Inside a plasma chamber, a short conductor links the RF feedthrough to the electrode. It carries up to √(300 W / 1.3 ohm) = 15 A at 13.56 MHz.

The feedthrough ends in a level M6 rod, where two nuts clamp your part. Take the rear nut's face, on the rod's axis, as datum. The electrode is a level aluminium plate whose top lies 16.8 mm below; its hole for an M4 screw, put in from beneath, is 20.4 mm in front. A stainless M4 nut, welded on top of your part afterwards, takes that screw. The chamber's roof is 34 mm above the datum and its rear wall 14.6 behind, both earthed.

The electrode may reach 250 °C, an estimate still to be tested, while the feedthrough and its rubber seals should stay near 60 °C. As the electrode grows it can slide 0.5 mm on its hangers, so your part needn't flex. It sits in oxygen plasma. Make 100 a year.

This conductor should pass current but not heat, so I make it of stainless 304 rather than copper. The strip is 16 × 1.5 mm and about 37 mm long between its screws. From 250 to 60 °C it conducts 0.016 × 24 × 190 / 37 = 2 W. Copper conducts over twenty times better and would heat the feedthrough's seals.

At 13.56 MHz the current runs only in the outer 0.12 mm of the steel, so width helps and thickness hardly does. Round a 35 mm perimeter that gives about 7 milliohms, and 15² × 0.007 = 1.6 W of loss, which is acceptable.

The shape is an angle, laser cut and bent once. Its foot lies on the electrode with a 4.5 mm hole, and its leg stands against the rod's nut with one of 6.6. Each end runs 8 mm past its hole, half the width, which leaves the leg's top 26 mm below the earthed roof. It is bare, with no coating for the plasma to attack.

The part in CadQuery (millimetres):

```python
"""Electrode strap."""

import cadquery as cq

M2, M3, M4, M5, M6 = 2, 3, 4, 5, 6
CLEAR = {M2: 2.4, M3: 3.4, M4: 4.5, M5: 5.5, M6: 6.6}
THIN_NUT = {M6: (10, 3), 8: (13, 4), 12: (18, 6)}
TUBE = 30
SHEET = 1.5
CHAMBER_Z = 382
HINGE_Y = -TUBE / 2
PIVOT_DEPTH = 10
DOOR_Y = HINGE_Y + PIVOT_DEPTH  # the sealing plane
BOX = 220
BOX_D = 240
REAR_T = 6
BOX_END = DOOR_Y + BOX_D
PORT_Y = BOX_END + REAR_T
ROOF_Z = CHAMBER_Z + BOX / 2
RF_PORT = (0, 76)
ELECTRODE_T = 3
INSULATOR_L = 50
WELD_ROOM = (8, 1.2)
HANGER = (7, 5)
ELECTRODE_PLAY = HANGER[1] - WELD_ROOM[1] - ELECTRODE_T
ELECTRODE_Z, LEAD_W, LEAD_SCREW_Y = ROOF_Z - INSULATOR_L - ELECTRODE_PLAY, 16, 200
RF_BOSS_H = 14
SLEEVE_L = 30
ROD_D = 6
ROD_SPRING = (6.2, 12.5, 1.6)
RF_Y = PORT_Y + RF_BOSS_H
LEAD_Y = RF_Y - SLEEVE_L - ROD_SPRING[2] - THIN_NUT[ROD_D][1]


def angle_strap(reach, height, width, t, foot_holes, leg_holes):
    """A strap whose foot runs along +y on z = 0 and whose leg stands on y = 0; holes are (diameter, place)."""
    foot_end, leg_end = reach + width / 2, height + width / 2
    part = (
        cq.Workplane("YZ")
        .polyline([(0, 0), (foot_end, 0), (foot_end, t), (t, t), (t, leg_end), (0, leg_end)])
        .close()
        .extrude(width / 2, both=True)
    )
    part = part.edges("|X").edges(cq.selectors.NearestToPointSelector((0, t, t))).fillet(t)
    part = part.edges("|X").edges(cq.selectors.NearestToPointSelector((0, 0, 0))).fillet(2 * t)
    for d, y in foot_holes:
        part = part.cut(cq.Workplane("XY").center(0, y).circle(d / 2).extrude(t))
    for d, z in leg_holes:
        part = part.cut(cq.Workplane("XZ").center(0, z).circle(d / 2).extrude(-t))
    return part


def make_electrode_strap():
    """Stainless, so that under 2 W of the electrode's heat reach the feedthrough.

    z = 0 is the electrode's top, and +y looks to the front; the brief's datum lies at (0, 0, 16.8).
    """
    reach, height = LEAD_Y - LEAD_SCREW_Y, CHAMBER_Z + RF_PORT[1] - ELECTRODE_Z
    return angle_strap(reach, height, LEAD_W, SHEET, [(CLEAR[M4], reach)], [(CLEAR[ROD_D], height)])


result = make_electrode_strap()
```
